Gear pins in a small servo stand in moulded nylon housings, which they would wear and dent. Three of the pin ends need a lining.

- The pin is hardened steel, 2.002 to 2.008 mm in diameter. It must slide in and out by hand when a gear is changed, and at some places it passes right through.
- The worst place takes 150 N sideways at stall, reversing.
- A gear's end face runs against the lining's end, in grease.
- The shallowest housing is 3 mm deep, including its floor.
- The lining must stay in the nylon when the pin is pulled, at up to 80 °C.
- One design serves all three places in each servo: 60,000 a year.

Spreading the load is the main job. At 150 N a bare 2 mm pin would press on 2.1 mm of nylon with 150 / (2 x 2.1) = 36 MPa. A bush 4 mm across halves that to 18 MPa.

Brass C360 runs well against hardened steel in grease, and it turns fast from bar, which suits 60,000 small pieces. The bush is 2.4 mm long and leaves at least 0.6 mm for the floor of the shallowest housing.

The bore is 2.01 mm, just over the largest pin, so the pin slides by hand but hardly rocks. It goes right through, so one bush serves both a pin that ends in it and one that passes on. Chamfers of 0.15 mm outside start the bush in its housing, and the same lead-in at each end of the bore guides the pin. A straight knurl on the outside, drawn smooth, holds it in the nylon. Both ends are alike, so it can't be fitted the wrong way round.

The part in CadQuery (millimetres):

```python
"""Pin bush."""

import cadquery as cq

LEAD_IN = 0.15
BUSH_D = 4
BUSH_L = 2.4
BUSH_BORE = 2.01


def half_section(*points):
    """A closed outline of (radius, z) corners, to be revolved about z."""
    return cq.Workplane("XZ").polyline(points).close()


def bore_section(d, z0, z1, lead=LEAD_IN):
    """Half section of a through bore with a lead-in at each end."""
    r = d / 2
    return half_section((0, z0), (r + lead, z0), (r, z0 + lead), (r, z1 - lead), (r + lead, z1), (0, z1))


bore = bore_section(BUSH_BORE, 0, BUSH_L).revolve(360, (0, 0), (0, 1))

result = (
    cq.Workplane("XY")
    .circle(BUSH_D / 2)
    .extrude(BUSH_L)
    .edges("%CIRCLE")
    .chamfer(LEAD_IN)
    .cut(bore)
)
```
